- Closes the left side of a benchtop robot's base, and holds its supply, USB and coaxial sockets.
- Measure from the middle of the opening, at floor level; plus is rearward.
- The opening runs from -232.5 to 232.5 and is 84 high, between floor and ledge.
- Two beam ends behind it, each 20 wide, offer M4 threads at ±222, heights 8 and 60.
- Sockets at height 60: supply jack, M8 thread, at -174; USB type B at -140, with M3 screws 13 to each side; BNC, 12.7 thread, at -15.
- Three stepper drivers with heat sinks stand behind, from 0 to 176, their fins up to 32 high. They need air.
- Plugs are pushed and pulled by hand. Lab air, no splashes.
- 30 a year, painted to match the base.

The panel and the strip on its back are flat sheet, so a router cuts both from 4 mm ABS in one go, without tooling. A 2 mm cutter suits the USB opening's corners, of radius 1. A laser is out: under it ABS melts, can catch fire and gives off hydrogen cyanide. Solvent cement joins the strip to the panel, and paint follows.

The panel is 463 x 83, which leaves 1 at each end and 0.5 above and below. Four clearance holes meet the threads in the beam ends, 9.5 from the panel's ends.

The round sockets clamp with nuts behind the sheet. Their holes are 8.4 and 13.1, 0.4 over the threads. The USB opening is 13 x 12, with a screw on either side to take the push of the plug.

Alone, the sheet is too limp for those plugs: it is held only at its ends, and 20 N on the BNC socket would bend it about 8 over the 424 between the beams, even if both ends were rigid. So a strip of the same sheet, 420 long and 25 deep, is cemented on edge along its back, at heights 78 to 82. It clears the beams and the ledge by 2. Even on hinged ends, the strip and the 16.5 of sheet above the air slots (I = 13,700 mm⁴, E = 2200 MPa) bend only 20 x 424³ / (48 x 2200 x 13,700) = 1.1. The socket sits 20 below the strip, and the twist from that adds about 0.8, which keeps the bend under 2.

For the drivers I cut 21 upright slots, 4 wide and 50 high, from 8 to 192. Together they open about 41 cm². They start 17 above the floor and end at 67, so they span the upper fins and the space over them, where warm air collects. At 4 mm wide, they keep fingers out.

The part in CadQuery (millimetres):

```python
"""Socket panel. x runs rearward from the opening's middle; y runs up from the bench, 44 below floor level; z = 0 is the outer face."""

import cadquery as cq

SIDES = (1, -1)  # rear, front
CLEAR = {2.5: 2.9, 3: 3.4, 4: 4.5, 5: 5.5, 6: 6.6, 10: 11}
GAP = 0.5  # between plates that lie side by side
FLOOR_Z = 32
FLOOR_T = 12
FRAME_Z = FLOOR_Z + FLOOR_T
DECK_Z = 146
LEDGE_T = 18
LEDGE_Z = DECK_Z - LEDGE_T
SKIRT_END = 232
PANEL_T = 4
PANEL_SCREW_Z = (52, 104)
JACK_X, USB_X, BNC_X, SOCKET_Z = -174, -140, -15, 104
BNC_D = 12.7  # 1/2-28 UNEF
AIR_X, AIR_SLOTS, AIR_PITCH, AIR_W, AIR_H = 100, 21, 9, 4, 50  # vents beside the drivers
BEAM_X = 222
FRAME_MID = 90
STRIP_L, STRIP_DEPTH, STRIP_DROP = 420, 25, 2  # stiffens the panel between the beams, just below the ledge


def window(x, y, r):
    """A rounded rectangle between limits, as thick as the panel."""
    return (
        cq.Workplane("XY")
        .box(abs(x[1] - x[0]), abs(y[1] - y[0]), PANEL_T, centered=(True, True, False))
        .edges("|Z")
        .fillet(r)
        .translate((sum(x) / 2, sum(y) / 2, 0))
    )


def both(v):
    return -v, v


PANEL_SCREWS = [(s * BEAM_X, z) for s in SIDES for z in PANEL_SCREW_Z]


def make_side_panel():
    return (
        window(both(SKIRT_END - GAP), (FRAME_Z + GAP, LEDGE_Z - GAP), 1.5)
        .pushPoints(PANEL_SCREWS)
        .circle(CLEAR[4] / 2)
        .cutBlind(PANEL_T)
    )


USB_SCREWS = [(USB_X + s * 13, SOCKET_Z) for s in SIDES]

panel = (
    make_side_panel()
    .pushPoints([(JACK_X, SOCKET_Z)])
    .circle(4.2)
    .cutBlind(PANEL_T)
    .pushPoints([(BNC_X, SOCKET_Z)])
    .circle(BNC_D / 2 + 0.2)
    .cutBlind(PANEL_T)
    .pushPoints(USB_SCREWS)
    .circle(CLEAR[3] / 2)
    .cutBlind(PANEL_T)
    .center(AIR_X, FRAME_MID - 4)
    .rarray(AIR_PITCH, 1, AIR_SLOTS, 1)
    .slot2D(AIR_H, AIR_W, 90)
    .cutBlind(PANEL_T)
)

# USB type B
panel = panel.cut(window((USB_X - 6.5, USB_X + 6.5), (SOCKET_Z - 6, SOCKET_Z + 6), 1))

# a strip of the same sheet, cemented on edge
strip = (
    cq.Workplane("XY", origin=(0, LEDGE_Z - STRIP_DROP - PANEL_T / 2, PANEL_T))
    .rect(STRIP_L, PANEL_T)
    .extrude(STRIP_DEPTH)
)

result = panel.union(strip)
```
